A user presses this part with one finger, up to 30 N, to free an air tube from its fitting. The tube, 3.87 to 4.07 mm, runs through it.

Measure inward from the outer face of a metal collar 10 mm across. The collar has a 6.0 mm hole, 1.0 mm deep, with a 0.3 mm chamfer outside. Behind it the space is 7.5 mm wide. Six spring fingers lean in there at 36° to the axis, and their tips lie on a 3.3 mm circle 8.1 mm inside. A 0.8 mm push must open them to 4.3 mm; more soon overstrains them. They also return the part.

It goes in last, from outside, and must then stay captive, even with a tube in place. Outside the collar there is room for 5.5 mm of length and 12 mm of width. Workshop air, 0 to 60 °C. 500,000 a year.

The part slides on metal, has to snap in once and is needed in large numbers, which points to moulded acetal.

A 5.8 mm stem runs in the collar's hole. Its nose is 4.9 mm across at the front edge, which just meets the fingers at rest, 7.0 mm inside. The cone behind that edge is slimmer than the fingers' lean, so only the edge rubs. A 7.6 mm shoulder stands 0.8 mm off the collar and ends the stroke there.

Two arms, 1.7 mm wide and 3.6 mm long, are slit free in the stem. Their hooks measure 6.6 mm across, so each arm bends in 0.3 mm to pass the hole. The bore is 4.2 mm at the hooks. A tube leaves the two arms at most 0.33 mm between them, short of the 0.6 mm they need to let go.

The head is 10.2 mm across for the fingertip, and the bore flares to 5 mm to catch the tube.

The model, in CadQuery:

```python
"""Button. Its nose spreads the fingers; two hooked arms in its stem snap behind the collar's 1 mm lip.

Heights run outward from the nose, at z = 0; at rest the collar's outer face lies at z = 7.0.
But RING_Z, SLEEVE_Z, CLAW_Z and BUTTON_Z are places in the fitting, from its port end,
and FOOT_Z runs from the fingers' tips out to the feet that CLAW stands on.
SLEEVE stands for the collar, CLAW for the piece with the fingers, and RING for the ring that carries it.
"""

from math import radians, tan
import cadquery as cq

POCKET_D = 4.2
RING_Z = 8.8
SLEEVE_Z = 11.8
DRAFT, BLEND = 0.6, 0.3
END_PLAY = 0.1  # slack left behind the collar, so that pressing it home loads nothing there
RING_L = SLEEVE_Z - RING_Z - END_PLAY
SLEEVE_L = 6.7
LIP_D = 6
LIP_L = 1
FOOT_Z = 1.3
TIP_ANGLE = 36
GRIP_D = 3.3  # the tips close to 3.45 under a pull, and open to 4.3 to release
HEAD_D, HEAD_L, HEAD_GAP = 10.2, 1.7, 1
SHOULDER_D, STROKE = 7.6, 0.8  # the shoulder under the head meets the collar before the fingers yield
CROWN_D, CROWN_L, ENTRY = 6.4, 0.4, 0.4
STEM_D, NOSE_D, NOSE_L = LIP_D - 0.2, 4.9, 1.1
HOOK_D, HOOK_LAND, HOOK_L = 6.6, 0.3, 1.2
ARM_W, ARM_L, SLIT = 1.7, 3.6, 1
CLAW_Z = RING_Z + RING_L - FOOT_Z
BUTTON_Z = CLAW_Z + (NOSE_D - GRIP_D) / 2 / tan(radians(TIP_ANGLE))
HOOK_Z = SLEEVE_Z + SLEEVE_L - LIP_L - BUTTON_Z
SHOULDER_Z, STEM_L = HOOK_Z + LIP_L + STROKE, HOOK_Z + LIP_L + HEAD_GAP
BUTTON_L = STEM_L + HEAD_L + CROWN_L


def drafted(length):
    return length * tan(radians(DRAFT))


def button_bore():
    """Radius and height along the button's bore, from its mouth; it is drafted both ways from the hooks."""
    r = POCKET_D / 2
    return [(r + ENTRY, BUTTON_L), (r + drafted(BUTTON_L - HOOK_Z), BUTTON_L - ENTRY), (r, HOOK_Z), (r + drafted(HOOK_Z), 0)]


def is_blended(edge):
    return any(abs(edge.radius() - r) < 1e-3 and abs(edge.Center().z - z) < 1e-3 for r, z in (shoulder[0], *head))


stem = STEM_D / 2
shoulder = [(stem, SHOULDER_Z), (SHOULDER_D / 2, SHOULDER_Z), (SHOULDER_D / 2, STEM_L)]
head = [(HEAD_D / 2, STEM_L), (HEAD_D / 2 - drafted(HEAD_L), STEM_L + HEAD_L)]

hooks = (
    cq.Workplane("XZ")
    .polyline([(stem, HOOK_Z - HOOK_L), (HOOK_D / 2, HOOK_Z - HOOK_LAND), (HOOK_D / 2, HOOK_Z), (stem, HOOK_Z)])
    .close()
    .revolve(360, (0, 0), (0, 1))
    .intersect(cq.Workplane().box(ARM_W, HEAD_D, 2 * STEM_L))
)

# nose, stem and head
button = (
    cq.Workplane("XZ")
    .polyline([(NOSE_D / 2, 0), (stem, NOSE_L), *shoulder, *head, (CROWN_D / 2, BUTTON_L), *button_bore()])
    .close()
    .revolve(360, (0, 0), (0, 1))
    .edges("%CIRCLE")
    .filter(is_blended)
    .fillet(BLEND)
)

slits = (
    cq.Workplane()
    .box(ARM_W + 2 * SLIT, 2 * HOOK_D, ARM_L + SLIT, centered=(True, True, False))
    .cut(cq.Workplane().box(ARM_W, 2 * HOOK_D, ARM_L, centered=(True, True, False)))
    .edges("|Y and (<Z or >Z)")  # roots and tops
    .fillet(BLEND)
    .translate((0, 0, HOOK_Z - ARM_L))
)

result = button.union(hooks).cut(slits)
```
